Small gearmotors swing two cleaning arms of a floor robot in and out. Each needs a pinion on its shaft.

- Mating gear: an acetal sector cut as part of a 90-tooth gear, module 0.6, 20 degree pressure angle, profile shift -0.3, 4.2 mm wide. Centre distance 30.6 mm; ratio 7.5:1.
- Shaft: 3 mm with a flat, 2.5 mm across it. It stands 5.2 mm above the lower edge of the sector's teeth.
- A fixed plate lies 0.1 mm below that edge.
- Motion: 45 degrees of arm swing in about a second, a few times per cleaning run.
- Worst load: the motor stalls against an end stop with 0.75 N m at the sector.
- Household dust; no relubrication.
- 400,000 a year.

Ratio and module fix 12 teeth. An unshifted 20 degree gear is undercut below 17 teeth, and a shift of (17 - 12) / 17 = 0.29 cures that. The pinion takes +0.3, which also cancels the sector's -0.3 and keeps the standard centre distance.

At stall the tooth carries 0.75 / 0.027 = 28 N. On 4.2 mm of face, with a form factor near 0.3, that is about 37 MPa. Moulded acetal bears this and runs dry. Acetal on acetal wears faster than a mixed pair, which is acceptable for a few slow swings per run.

The pinion is 5 mm long, 0.8 more than the sector's teeth, so small height errors do not shorten the contact. Its D-shaped bore is 0.08 mm under the shaft's size for a press fit, and the flat carries the torque. About 1.6 mm of wall remains between bore and tooth roots.

The part in build123d (millimetres):

```python
"""Swing pinion."""

from math import acos, cos, degrees, pi, radians, sin, tan
from build123d import *

DRAFT = 1
MODULE, SHIFT, BACKLASH = 0.6, 0.3, 0.15
PINION_TEETH = 12


def polar(r, angle, about=(0, 0)):
    return about[0] + r * cos(radians(angle)), about[1] + r * sin(radians(angle))


def upward(face):
    return face if face.normal_at().Z > 0 else -face


def outline(*corners):
    """A polygon; a third number rounds that corner."""
    points, runs = [Vector(c[0], c[1]) for c in corners], []
    for k, (p, corner) in enumerate(zip(points, corners)):
        radius = corner[2] if len(corner) > 2 else 0
        if not radius:
            runs.append([p])
            continue
        a, b = (points[k - 1] - p).normalized(), (points[(k + 1) % len(points)] - p).normalized()
        half = acos(a.dot(b)) / 2
        runs.append([p + a * (radius / tan(half)), p + (a + b).normalized() * (radius / sin(half) - radius), p + b * (radius / tan(half))])
    edges = []
    for run, following in zip(runs, runs[1:] + runs[:1]):
        if len(run) == 3:
            edges.append(Edge.make_three_point_arc(*run))
        if (following[0] - run[-1]).length > 1e-6:
            edges.append(Edge.make_line(run[-1], following[0]))
    return upward(Face(Wire(edges)))


def rect(x0, y0, x1, y1, r=0):
    return outline((x0, y0, r), (x1, y0, r), (x1, y1, r), (x0, y1, r))


def disc(d, at=(0, 0)):
    return Face(Wire.make_circle(d / 2, Plane((at[0], at[1], 0))))


def single(shapes):
    """The one face that a 2D boolean leaves."""
    return upward(max(shapes.faces(), key=lambda f: f.area))


def prism(face, z0, z1, draft=DRAFT, on=Plane.XY):
    """An extrusion that has the outline's size at z0 and narrows toward z1."""
    solid = Solid.extrude(Pos(0, 0, z0) * face, (0, 0, z1 - z0))
    if draft:
        sides = [f for f in solid.faces() if abs(f.normal_at().Z) < 0.5]
        solid = solid.draft(sides, Plane((0, 0, z0), z_dir=(0, 0, 1 if z1 > z0 else -1)), draft)
    return solid if on is Plane.XY else on.location * solid


def listed(faces):
    return faces if isinstance(faces, list) else [faces]


def pad(faces, z0, z1, draft=DRAFT, on=Plane.XY):
    add([prism(f, z0, z1, draft, on) for f in listed(faces)])


def pocket(faces, z0, z1, draft=DRAFT, on=Plane.XY):
    add([prism(f, z0, z1, draft, on) for f in listed(faces)], mode=Mode.SUBTRACT)


def pierce(faces, z0, z1, on=Plane.XY):
    pocket(faces, z0, z1, 0, on)


def teeth(count, shift, first=0.0, only=None):
    """An involute gear with a tooth at the angle first; only: so many teeth, closed toward the axis as a sector."""
    pitch, pressure = MODULE * count / 2, radians(20)
    base, root, tip = pitch * cos(pressure), pitch + MODULE * (shift - 1.25), pitch + MODULE * (1 + shift)
    thick = MODULE * (pi / 2 + 2 * shift * tan(pressure)) - BACKLASH / 2
    half = lambda r: degrees(thick / 2 / pitch + tan(pressure) - pressure - tan(acos(min(base / r, 1))) + acos(min(base / r, 1)))
    foot = base if base > root + 0.1 else root
    edges, last = [], None
    for k in range(only or count):
        a = first + 360 / count * k
        rise, fall = ([polar(r, a + s * half(r)) for r in (foot, (foot + tip) / 2, tip)] for s in (-1, 1))
        start, end = polar(root, a - half(root)), polar(root, a + half(root))
        edges += [Edge.make_line(last, start)] if last else []
        edges += [Edge.make_line(start, rise[0])] if foot > root else []
        edges += [Edge.make_three_point_arc(*rise), Edge.make_line(rise[2], fall[2]), Edge.make_three_point_arc(*fall[::-1])]
        edges += [Edge.make_line(fall[0], end)] if foot > root else []
        last = end
    begin = polar(root, first - half(root))
    edges += [Edge.make_line(last, (0, 0)), Edge.make_line((0, 0), begin)] if only else [Edge.make_line(last, begin)]
    return upward(Face(Wire(edges)))


def d_shaft(play=0.0):
    """The 3 mm shaft of an N20 gearmotor, 2.5 over its flat."""
    return single(disc(3 + play) - rect(-2, 1 + play / 2, 2, 2))


with BuildPart() as pinion:
    pad(teeth(PINION_TEETH, SHIFT), 0, 5, 0)
    pierce(d_shaft(-0.08), -1, 6)

result = pinion.part
```
